The tail of this two-wheeled toy mouse is its third point on the floor, and it glows to show the charge. The axle is 25.5 mm above the floor, and the tail leaves along the body's centreline, level with the axle. The body should rest nose up by 14 to 20 degrees, with the tail ending no more than 105 mm behind the axle.

Distances behind the axle, in mm: LEDs on a board face at 10.8. The ballast has a D-shaped hole from 12 to 17.9, 4.75 across at its narrow end, with the flat below, 1.67 from the centre. Then comes a pocket 7.9 across. The rear shell's inner seat is at 20, and its hole, 4.4 across, ends at 22.7. The ballast goes in after the tail.

A cat pulls with 50 N. At a wall the motors press the tip down with 0.2 N. 100,000 a year.

Light, chewing and propping all point to one solid piece of translucent TPU, injection moulded in a stiff Shore D 55 grade. Taken as 4 mm thick and 70 mm long, with a modulus of 100 MPa, it bends by about 18 mm under 0.2 N. A rubber-soft grade would fold up.

It tapers from 4.6 to 3 mm, and at that thinnest section a 50 N pull gives 7 MPa. The end curls up to a 3.5 mm ball, 92 mm behind the axle, which slides on the floor and sets the body at about 17 degrees.

A 7.4 mm flange takes the pull on the shell's seat. It is 0.25 mm thicker than its gap, so the ballast squeezes it tight. The root is 0.2 mm larger than the shell's hole. Ahead of the flange a stem with a flat keeps the curl upright, and ends 2.2 mm from the LED board. The curl lies in the mould's parting face.

The part in build123d (millimetres):

```python
"""Tail."""

import functools
import math
from build123d import *

BODY_R = 22.7
TAIL_ROOT_D, TAIL_CURL_D, TAIL_END_D, TAIL_BALL_D = 4.6, 3.5, 3, 3.5
TAIL_CURL_X, TAIL_CURL_R, TAIL_CURL = -72, 70, 17
TAIL_FLANGE_D = 7.4
TAIL_SEAT_X = -20
TAIL_STEM_X = -13
TAIL_KEY = 1.6
TAIL_SQUEEZE = 0.25


def tail_point(angle):
    return (TAIL_CURL_X - TAIL_CURL_R * math.sin(math.radians(angle)), 0, TAIL_CURL_R * (1 - math.cos(math.radians(angle))))


TAIL_TIP = tail_point(TAIL_CURL)
WEIGHT_SEAT = -17.9
CUT = Mode.SUBTRACT


def turned(points, axis=Axis.Z, mode=Mode.ADD):
    """Revolves a polygon: (radius, z) about Z, or (X, radius) about X."""
    with BuildSketch(Plane.XZ, mode=Mode.PRIVATE) as section:
        with BuildLine():
            Polyline(*points, close=True)
        make_face()
    return revolve(section.sketch, axis, mode=mode)


@functools.cache
def make_tail():
    r, flange = TAIL_ROOT_D / 2, WEIGHT_SEAT + TAIL_SQUEEZE
    with BuildPart() as tail:
        turned([(TAIL_STEM_X, 0), (TAIL_STEM_X, r - 0.3), (TAIL_STEM_X - 0.3, r), (flange, r), (flange - 0.03, TAIL_FLANGE_D / 2), (TAIL_SEAT_X + 0.03, TAIL_FLANGE_D / 2),
                (TAIL_SEAT_X, r), (-BODY_R, r), (TAIL_CURL_X, TAIL_CURL_D / 2), (TAIL_CURL_X, 0)], Axis.X)
        with Locations((flange, 0, -TAIL_KEY)):
            Box(10, 10, 5, align=(Align.MIN, Align.CENTER, Align.MAX), mode=CUT)
        for share in (0, 1 / 3, 2 / 3, 1):
            angle = math.radians(TAIL_CURL * share)
            with BuildSketch(Plane(tail_point(TAIL_CURL * share), (math.sin(angle), 0, math.cos(angle)), (-math.cos(angle), 0, math.sin(angle)))):
                Circle((TAIL_CURL_D + (TAIL_END_D - TAIL_CURL_D) * share) / 2)
        loft()
        with Locations(TAIL_TIP):
            Sphere(TAIL_BALL_D / 2, rotation=(0, -90, 0))
    return tail.part


result = make_tail()
```
